Crew climb to the deck and cab of a tunnel machine on short fixed ladders, in muddy boots and gloves. This is the rung.

- It spans two flat stiles, each 10 mm thick and 80 mm wide, with 500 mm clear between them.
- The stiles can be pierced to suit; the rung may end flush with their outer faces but not stand out.
- Load: one person with tools, 1,500 N at mid-span.
- It must also serve as a handhold.
- Water, mortar splash and grit.
- 54 a year.

A round tube suits both hand and boot, and only has to be sawn and painted. I take 33.7 × 3.2 mm tube in S235, a stock handrail size that a gloved hand closes round.

A muddy boot can slip off a smooth tube, so after welding the whole 500 mm between the stiles is coated all round with gritted non-slip paint. The grit gives a wet glove a hold too. It must be coated again when it wears smooth.

It is 520 mm long: 500 between the stiles plus 10 through each. Passing through the stile, the rung rests in the plate itself, and the weld only keeps it there.

Taken as simply supported, 1,500 N at the middle gives 1,500 × 500 / 4 = 188 Nm. On a section modulus of 2,140 mm³ that is 88 MPa, against a yield of 235. Square ends and no holes leave one saw cut at each end.

The model, in CadQuery:

```python
"""Ladder rung."""

import cadquery as cq

SHELF_T = 10
RAIL_D = 33.7
RAIL_WALL = 3.2
LADDER_W = 500  # between the stiles; coated all round with gritted non-slip paint after welding


def round_tube(diameter, wall, length):
    return (
        cq.Workplane("YZ")
        .circle(diameter / 2)
        .circle(diameter / 2 - wall)
        .extrude(length)
    )


result = round_tube(RAIL_D, RAIL_WALL, LADDER_W + 2 * SHELF_T)
```
